A thin plastic cap covers the end of a measuring machine's beam. One M4 screw draws the cap's floor up towards the beam, and something must stop the floor from being pulled in too far.

- The floor is 2.5 mm ABS and slopes at 12.2° to the beam's flat underside.
- The screw stands square to the floor. Along it, the free distance from floor to beam is 12.8 mm.
- The floor may be drawn in by about 1 mm, not more than 1.5.
- The part must stay in the cap when the cap is taken off, and be bonded without a primer.
- A leg stands 18 mm from the screw's axis.
- Clamping force about 500 N.
- 200 a year.

This is a spacer round a screw, so I saw it from tube: 12 mm outside, 5 mm bore. ABS bonds directly to the ABS floor.

The end on the floor is square. The other is sawn at 12.2°, so it meets the beam flat and not on one edge. On its axis the bush is 11.5 mm long. With 0.2 mm of adhesive that leaves 1.1 mm to the beam: the screw first takes up this gap and holds the floor under light tension, then the bush stops it.

The ring has an area of 93 mm², so 500 N presses it with about 5 MPa, little for ABS. The 5 mm bore gives the M4 screw 0.5 mm all round, and the outside stays 12 mm clear of the leg.

The model, in CadQuery:

```python
"""Cap bush."""

import math
import cadquery as cq

CAP = [(-77.8, 817.8, 5.5), (172, 764, 30), (282, 764, 8), (282, 983.2, 8), (87.6, 983.2, 6)]
CAP_BUSH = (12, 5, 11.5)

CAP_SLOPE = math.degrees(math.atan2(CAP[0][1] - CAP[1][1], CAP[1][0] - CAP[0][0]))


def faced(body, at, way):
    """Mills away all that lies beyond a plane."""
    beyond = cq.Workplane(cq.Plane(at, (1, 0, 0), way)).rect(100, 100).extrude(60)
    return body.cut(beyond)


def make_ring(bore, outside, width):
    return cq.Workplane("XY").circle(outside / 2).circle(bore / 2).extrude(width)


d, bore, length = CAP_BUSH
bush = faced(
    make_ring(bore, d, 2 * length),
    (0, 0, length),
    (0, -math.tan(math.radians(CAP_SLOPE)), 1),
)

result = bush
```
